- Drives the output gear of a servo, and is itself driven by a wheel fixed on it.
- Runs on a fixed, hardened 1.27 mm pin with at least 0.03 mm of play, greased, at about 280 rpm.
- Heights from the steel face it stands on: output gear 0.15 to 3.25; driving wheel 3.55 to 5.65; the next gear on the same pin begins at 5.7.
- Output gear: 25 teeth, module 0.3, 25°, shifted in by 0.2 module, centre distance 5.1 mm.
- The driving wheel is 2.1 mm wide, and the metal under its teeth ends at a radius of 2.8 mm. Its bore can be shaped to suit.
- At stall it passes 0.21 N m, with 215 N of side load on the pin.
- Yearly need: 20,000.

At module 0.3 a centre distance of 5.1 mm leaves nine teeth for this pinion. They are shifted out by 0.2 module to match the output gear. The root radius is then 1.035 mm, and with a 1.3 mm bore only 0.385 mm of metal lies under the roots.

That thin hub decides how the wheel is held. A press fit would close the running bore. So the teeth run from end to end and are turned down to 3 mm over the top 2.1 mm. The wheel's bore has matching teeth, slips on with 0.02 mm of play and is bonded; the teeth carry the torque.

The part is turned from 16MnCr5 bar, its bore is sized just under 1.3 mm, and it is hobbed right through on that bore, so teeth and bore are concentric. It is then case-hardened, which distorts the bore a little, so the bore is lapped afterwards to 1.3 mm, at most 0.025 mm over and never under; that keeps the 0.03 mm of play on the pin. The parted end is ground as the thrust face.

The whole 5.6 mm length serves as bearing: 215 / (1.3 × 5.4) = 31 MPa, with the chamfers taken off.

The part in FreeCAD (millimetres):

```python
"""Fourth pinion. Toothed from end to end; under the wheel the teeth are turned down to a spigot.
z = 0 is the pinion's lower end, which lies 0.05 above the steel face in the brief's heights."""

import FreeCAD as App
import Part
from FreeCAD import Vector
from math import acos, cos, pi, radians, sin, tan

END_PLAY = 0.05
CLEAR = 0.15
BREAK = 0.1


class Stage:
    def __init__(self, module, pinion, wheel, pressure, shift, backlash, face):
        self.module = module
        self.pinion = pinion
        self.wheel = wheel
        self.pressure = pressure
        self.shift = shift
        self.backlash = backlash
        self.face = face


FOURTH = Stage(0.2, 10, 31, 25, 0.2, 0.03, 2.1)  # at stall 68 N on the teeth, 320 MPa nominal in the root
LAST = Stage(0.3, 9, 25, 25, 0.2, 0.035, 3.1)  # at stall 144 N on the teeth, 330 MPa nominal in the root
TOOTH_DEPTH, ROOT_ROUND = 2.25, 0.38  # in modules
SPIGOT_D = 3
LONG_BORE = 1.3
LONG_PAD_Z = 9
OUTPUT_GEAR_Z = LONG_PAD_Z + CLEAR
OUTPUT_GEAR_TOP = OUTPUT_GEAR_Z + LAST.face
FOURTH_WHEEL_Z = OUTPUT_GEAR_TOP + 2 * CLEAR
FOURTH_Z = LONG_PAD_Z + END_PLAY
FOURTH_PINION = FOURTH_WHEEL_Z - FOURTH_Z


def polar(radius, angle):
    return Vector(radius * cos(angle), radius * sin(angle), 0)


def turned(*points):
    """A round piece, from the (radius, height) corners of its half section."""
    # drawn on -x, so that the seam falls in a gap between teeth
    corners = [Vector(-radius, 0, height) for radius, height in points]
    section = Part.Face(Part.makePolygon(corners + corners[:1]))
    return section.revolve(Vector(0, 0, 0), Vector(0, 0, 1), 360)


def tip_radius(stage, teeth, shift):
    return stage.module * (teeth / 2 + 1 + shift)


def gear_outline(stage, teeth, shift, backlash):
    """Involute teeth with fully rounded roots, the first on +x."""
    pressure, pitch, tip = radians(stage.pressure), stage.module * teeth / 2, tip_radius(stage, teeth, shift)
    base, root = pitch * cos(pressure), tip - TOOTH_DEPTH * stage.module
    thickness = stage.module * (pi / 2 + 2 * shift * tan(pressure)) - backlash
    foot = max(base, root + ROOT_ROUND * stage.module)

    def flank(r, tooth, side):
        roll = acos(min(base / r, 1))
        return polar(r, 2 * pi * tooth / teeth + side * (thickness / 2 / pitch + tan(pressure) - pressure - tan(roll) + roll))

    def flank_edge(tooth, side):
        curve = Part.BSplineCurve()
        curve.interpolate([flank(foot + share * (tip - foot), tooth, side) for share in (0, 0.15, 0.4, 0.7, 1)])
        return curve.toShape()

    edges = []
    for k in range(teeth):
        edges += [
            flank_edge(k, -1),
            Part.Arc(flank(tip, k, -1), polar(tip, 2 * pi * k / teeth), flank(tip, k, 1)).toShape(),
            flank_edge(k, 1),
            Part.Arc(flank(foot, k, 1), polar(root, 2 * pi * (k + 0.5) / teeth), flank(foot, k + 1, -1)).toShape(),
        ]
    return Part.Face(Part.Wire(edges))


def pinion_outline(stage, thinner=0):
    return gear_outline(stage, stage.pinion, stage.shift, thinner)


def running_bore(d, length):
    """A gear's bore, with a lead-in at each end."""
    r = d / 2
    return turned((0, 0), (r + BREAK, 0), (r, BREAK), (r, length - BREAK), (r + BREAK, length), (0, length))


outline, top = pinion_outline(LAST), FOURTH_PINION + FOURTH.face
r, past = SPIGOT_D / 2, tip_radius(LAST, LAST.pinion, LAST.shift) + BREAK
pinion = outline.extrude(Vector(0, 0, top))
pinion = pinion.cut(turned((r, FOURTH_PINION), (past, FOURTH_PINION), (past, top), (r - BREAK, top), (r, top - BREAK)))
pinion = pinion.cut(running_bore(LONG_BORE, top))

result = pinion
Part.show(result)
```
